A belt-worn battery case needs its open side closed, and the belt clip hangs on the same piece. Heights count from the case's lower edge, widths from its middle.
- Case: 46 x 94 mm, corners of 3 mm radius. Posts for 2.2 mm screws stand at (-18, 5), (18, 5) and (18, 74).
- Clip: 24 mm wide, with two 2.2 mm screws driven from inside the case, 6 mm each side at 75 mm height. Its barb, 3 mm high, hooks under the belt at 26 to 29 mm and reaches 0.6 mm behind the lid's outer face.
- Load: the pack's 150 g, with the jolts of walking.
- It lies against clothing, and is opened for service.
- Quantity: ten a year.

A flat plate of the case's outline is enough, 2 mm thick. The only feature that needs thought is the barb. It must reach behind the outer face, or the belt could slip out under it. A recess 25 mm wide, 6 mm high and 0.8 mm deep takes it with 0.2 mm to spare, and leaves 1.2 mm of plate.

The five screw holes are 2.4 mm. Those for the clip are plain on the inside, so the heads stay in the case and the belt slides over a smooth face. The outer edge has a 0.5 mm chamfer, which is kinder to clothing.

PETG by filament printing is quick for such a plate. It lies with its outer face on the bed, and the recess prints as a short bridge.

The model, in FreeCAD:

```python
"""Hip lid."""

import FreeCAD as App
import Part
from FreeCAD import Vector

SMALL_CLEAR = 2.4
CASE = (26, 46, 94)
LID_THICK = 2
LID_SCREWS = [(-18, 5), (18, 5), (18, 74)]
CLIP = (66, 24, 3)
CLIP_Z = 81
CLIP_SCREWS = (-6, 6)
CLIP_SCREW_DROP = 6
CLIP_FOOT = (6, 10)
BELT_ROOM = 42
BARB = 3
BARB_SUNK = 0.8
BARB_AT = -CLIP_FOOT[1] - BELT_ROOM

lid = Part.makeBox(CASE[1], CASE[2], LID_THICK, Vector(-CASE[1] / 2, 0, 0))
corners = [e for e in lid.Edges if abs(e.CenterOfMass.z - LID_THICK / 2) < 0.01]
lid = lid.makeFillet(3, corners)
rim = [e for e in lid.Edges if e.CenterOfMass.z > LID_THICK - 0.01]
lid = lid.makeChamfer(0.5, rim)

screws = LID_SCREWS + [(y, CLIP_Z - CLIP_SCREW_DROP) for y in CLIP_SCREWS]
holes = [Part.makeCylinder(SMALL_CLEAR / 2, LID_THICK + 2, Vector(x, y, -1)) for x, y in screws]
lid = lid.cut(holes)

pocket = Part.makeBox(
    CLIP[1] + 1,
    BARB + 3,
    BARB_SUNK + 1,
    Vector(-(CLIP[1] + 1) / 2, CLIP_Z + BARB_AT - BARB / 2 - (BARB + 3) / 2, LID_THICK - BARB_SUNK),
)
lid = lid.cut(pocket)

result = lid
Part.show(result)
```
